A toy dog with a white body wears a blue collar where the neck leaves the shoulders. The collar carries no load beyond a child's fingers, but must not come off.

- Datum: the axis of its conical seat on the body, with zero at the seat's foot.
- Seat: 14.0 mm radius at the foot, narrowing by 0.66 mm for each mm of height.
- Neck: round, 11.6 mm radius here, leaning 11° to the seat's axis. Its centre is 0.9 mm ahead of that axis at the foot and meets it 4.7 mm up.
- The head tilts above, so the collar may stand 5 mm high at most.
- It goes on from above, before the head.
- 200,000 a year, indoors.

A separate blue ABS moulding saves masking and painting a band on the body. It is a plain ring turned about the seat's axis, so it needs no clocking and comes out of a two-part mould that opens along that axis.

Inside it follows the cone with 0.06 mm of radial play, a gap that suits glue. Outside, the foot is 15.2 mm in radius and the top 12.5 mm, at a height of 4.4 mm. That keeps the sloping wall between about 1.2 and 1.4 mm, and a 1 mm radius takes the edge off the shoulder.

The bore is 11.95 mm in radius at the top. The leaning neck uses more room in front than behind, and there the lower edge of a straight bore would run about 0.2 mm into it and stop the collar short of its seat. That edge is therefore eased, which I prefer to a bore that gapes behind: the bore widens evenly to 12.3 mm in radius where it meets the cone, 2.7 mm above the foot. It clears the neck by 0.05 mm in front.

The model, in build123d:

```python
"""Collar. Lies on the body's conical seat; z is the seat's axis, up from its foot."""

from build123d import *

COLLAR_R = 15.4
COLLAR_TOP_R = 12.5
COLLAR_H = 4.4
COLLAR_WALL = 1.4
NECK_R = 11.7
BORE_EASE = 0.35  # by which the bore widens toward the cone, to clear the leaning neck in front

slope = (COLLAR_R - COLLAR_TOP_R) / COLLAR_H
seat, bore = COLLAR_R - COLLAR_WALL + 0.06, NECK_R + 0.25
with BuildPart() as collar:
    with BuildSketch(Plane.XZ) as section:
        Polygon((seat, 0), (COLLAR_R - 0.2, 0), (COLLAR_R - 0.22, 0.8), (COLLAR_TOP_R, COLLAR_H), (bore, COLLAR_H), (bore + BORE_EASE, (seat - bore - BORE_EASE) / slope), align=None)
        fillet(section.vertices().sort_by(Axis.X)[-2], 1)
    revolve(axis=Axis.Z)

result = collar.part
```
